- Passes a locking link's pull into the second segment of a finger, 17 mm in diameter, on bare skin.
- Datum: finger axis at the end next to the middle joint; x toward the fingertip, z up.
- The link is a 3 mm bar that turns on an M2 × 7 screw at x 2, z 13.6. It lies on the little-finger side, from 1.7 to 4.7 mm off the centre plane.
- Finger straight: the link pulls up with as much as 22 N. Finger bent 100°: it pulls 15 N along the finger, toward the hand.
- A hook-and-loop strap, 10 wide and 0.7 thick, goes round finger and cuff from x 6.5 to 16.5.
- Free length on the finger: 19 mm from the datum.
- 40 a year.

Two pulls shape this cuff: one lifts it off the finger, the other drags it along. The strap takes the first. For the second, the strap lies in a bed 10.6 wide and 0.4 deep, whose sides bear on its edges so that the shell can't slide out from under it.

The shell is half a tube of 17 bore, 1.6 thick and 18 long. It ends at the finger's axis, so the strap alone passes underneath. Its ends and lower edges are rounded, because they press on skin when the link pulls.

The lug is an eye of 2.6 radius on a post 5 long, flared where it meets the shell. It is 3.6 thick: the 7 mm screw less the bar and 0.4 of end play. The screw cuts its thread in a 1.7 pilot.

It is a resin print, stood on end to keep the bore free of support marks.

CAD program (FreeCAD, mm):

```python
"""Medium second cuff. Here x runs from the datum toward the hand, against the brief's, so the cuff lies at negative x; y is toward the little finger."""

import math
import FreeCAD as App
import Part
from FreeCAD import Vector

PIVOT_SCREW_L = 7
PILOT_D = 1.7
FLOAT = 0.2  # beside each face of the link's bar
LEAD_IN = 0.3
SHEET = 3
LEVER_IN = SHEET / 2
WALL_T = PIVOT_SCREW_L - SHEET - 2 * FLOAT  # of the lug: the screw ends flush with it
CUFF_T = 1.6  # each cuff is half a tube, and reaches down to the finger's axis
SECOND_CUFF_L = 18
LUG_R, LUG_FLARE, LUG_POST_L, LUG_IN, LUG_RISE = 2.6, 1.5, 5, 2, 3.5  # the eye stands so far in from the cuff's wrist end, and so far over it
SECOND_LUG = (-LUG_IN, LUG_RISE)
STRAP_W = 10
SECOND_STRAP_AT = 6.5
STRAP_ROOM = 0.3
STRAP_BED = 0.4  # the strap lies so deep in the shell, which can't slide out from under it
CUFF_R = {"large": (10, 9.5), "medium": (9, 8.5), "small": (7.5, 7)}  # bores of the first and second cuff


def polar(length, angle, start=Vector(0, 0, 0)):
    a = math.radians(angle)
    return start + Vector(length * math.cos(a), length * math.sin(a), 0)


def heading(a, b):
    return math.degrees(math.atan2(b.y - a.y, b.x - a.x)) % 360


def pilot_hole(mouth):
    """Through the lug, down from its mouth: the link's screw cuts its thread here."""
    down = Vector(0, -1, 0)
    hole = Part.makeCylinder(PILOT_D / 2, WALL_T, mouth, down)
    return hole.fuse(Part.makeCone(PILOT_D / 2 + LEAD_IN, PILOT_D / 2, LEAD_IN, mouth, down))


def cuff_shell(bore, start, length):
    """Half a tube along X, with rounded lower edges."""
    top, r = bore + CUFF_T, CUFF_T / 3
    # centres of the rounded corners, and their directions from the axis
    outer = Vector(math.sqrt((top - r) ** 2 - r ** 2), r, 0)
    inner = Vector(math.sqrt((bore + r) ** 2 - r ** 2), r, 0)
    outer_a, inner_a = heading(Vector(), outer), heading(Vector(), inner)
    outer_end, inner_end = polar(top, outer_a), polar(bore, inner_a)
    outer_mid = polar(r, (outer_a - 90) / 2, outer)
    inner_mid = polar(r, inner_a / 2 - 135, inner)

    def place(p, side=1):
        return Vector(start, side * p.x, p.y)

    def lower_edge(side):
        """From the outer arc to the inner one."""
        outer_foot = Vector(start, side * outer.x, 0)
        inner_foot = Vector(start, side * inner.x, 0)
        return [
            Part.Arc(place(outer_end, side), place(outer_mid, side), outer_foot).toShape(),
            Part.LineSegment(outer_foot, inner_foot).toShape(),
            Part.Arc(inner_foot, place(inner_mid, side), place(inner_end, side)).toShape(),
        ]

    outer_arc = Part.Arc(place(outer_end), Vector(start, 0, top), place(outer_end, -1)).toShape()
    inner_arc = Part.Arc(place(inner_end, -1), Vector(start, 0, bore), place(inner_end)).toShape()
    section = Part.Face(Part.Wire([outer_arc] + lower_edge(-1) + [inner_arc] + lower_edge(1)[::-1]))
    shell = section.extrude(Vector(length, 0, 0))
    ends = [e for e in shell.Edges if e.BoundBox.XLength < length / 2]
    return shell.makeFillet(CUFF_T / 4, ends)  # the ends bear on the skin when the link pulls


def cuff_lug(bore, eye):
    """An eye, so far along the cuff and over it, on a post at the cuff's wrist end."""
    top = bore + CUFF_T
    centre, back = Vector(eye[0], top + eye[1], 0), eye[0] + LUG_IN - CUFF_T / 4
    front, neck = back - LUG_POST_L, centre.y - LUG_R
    root = neck - 2 * FLOAT

    def touch(x, side):
        """Where the post's side, from its neck, runs into the eye."""
        start = Vector(x, neck, 0)
        return polar(LUG_R, heading(centre, start) + side * math.degrees(math.acos(LUG_R / (start - centre).Length)), centre)

    def place(p):
        return Vector(p.x, LEVER_IN, p.y)

    back_touch, front_touch = place(touch(back, 1)), place(touch(front, -1))
    post = Part.makePolygon([
        front_touch,
        Vector(front, LEVER_IN, neck),
        Vector(front, LEVER_IN, bore - 1),
        Vector(back, LEVER_IN, bore - 1),
        Vector(back, LEVER_IN, neck),
        back_touch,
    ])
    arc = Part.Arc(back_touch, place(polar(LUG_R, 90, centre)), front_touch).toShape()
    profile = Part.Face(Part.Wire(post.Edges + [arc]))
    lug = profile.extrude(Vector(0, -WALL_T, 0))

    # the root flares into the shell on both sides
    left = polar(top - 0.3, 90 + math.degrees((WALL_T - LEVER_IN + LUG_FLARE) / top))
    right = polar(top - 0.3, 90 - math.degrees((LEVER_IN + LUG_FLARE) / top))
    flare = Part.Face(Part.makePolygon([
        Vector(front, LEVER_IN, root),
        Vector(front, LEVER_IN - WALL_T, root),
        Vector(front, left.x, left.y),
        Vector(front, 0, 0),
        Vector(front, right.x, right.y),
        Vector(front, LEVER_IN, root),
    ]))
    lug = lug.fuse(flare.extrude(Vector(LUG_POST_L, 0, 0))).removeSplitter()
    lug = lug.cut(Part.makeCylinder(bore + CUFF_T / 2, LUG_POST_L, Vector(back, 0, 0), Vector(-1, 0, 0)))
    return lug.cut(pilot_hole(place(centre))).removeSplitter()


size = "medium"

bore = CUFF_R[size][1]
shell, lug = cuff_shell(bore, -SECOND_CUFF_L, SECOND_CUFF_L), cuff_lug(bore, SECOND_LUG)
cuff = shell.fuse(lug).removeSplitter()

# the strap's bed
bed_at, bed_w = Vector(-SECOND_STRAP_AT + STRAP_ROOM, 0, 0), STRAP_W + 2 * STRAP_ROOM
bed = Part.makeCylinder(bore + CUFF_T + STRAP_BED, bed_w, bed_at, Vector(-1, 0, 0))
bed = bed.cut(Part.makeCylinder(bore + CUFF_T - STRAP_BED, bed_w, bed_at, Vector(-1, 0, 0)))

result = cuff.cut(bed).removeSplitter()
Part.show(result)
```
